Two sealed batteries of 2.5 kg each lie side by side on the flat metal floor of an outdoor rover, covering 188 x 151 mm. A strap above stops their top faces 69 mm over the floor, and the batteries are 65 mm thick, so something must fill the 4 mm below, press them firmly against the strap over rough ground and take up small differences in thickness. Fifty rovers are built a year.

Four millimetres have to be filled with a spring, not a shim, because batteries vary. A soft self-adhesive foam, 6 mm thick, is squeezed by 2 mm here. At about 15 kPa over 178 × 141 mm it pushes up with some 380 N, more than seven times the batteries' 49 N, so they stay against the strap over bumps.

The outline stops 5 mm inside the batteries' edges all round, and the corners are rounded to 5 mm. The pad is laser-cut from sheet, which needs no die at this number, and its adhesive holds it while the batteries are laid in.

CAD program (build123d, mm):

```python
"""Battery pad."""

from build123d import *

BATTERY_L = 151
BATTERY_H = 94
PAD_T = 6
PAD_MARGIN = 5

with BuildPart() as pad:
    with BuildSketch():
        RectangleRounded(2 * (BATTERY_H - PAD_MARGIN), BATTERY_L - 2 * PAD_MARGIN, PAD_MARGIN)
    extrude(amount=PAD_T)

result = pad.part
```
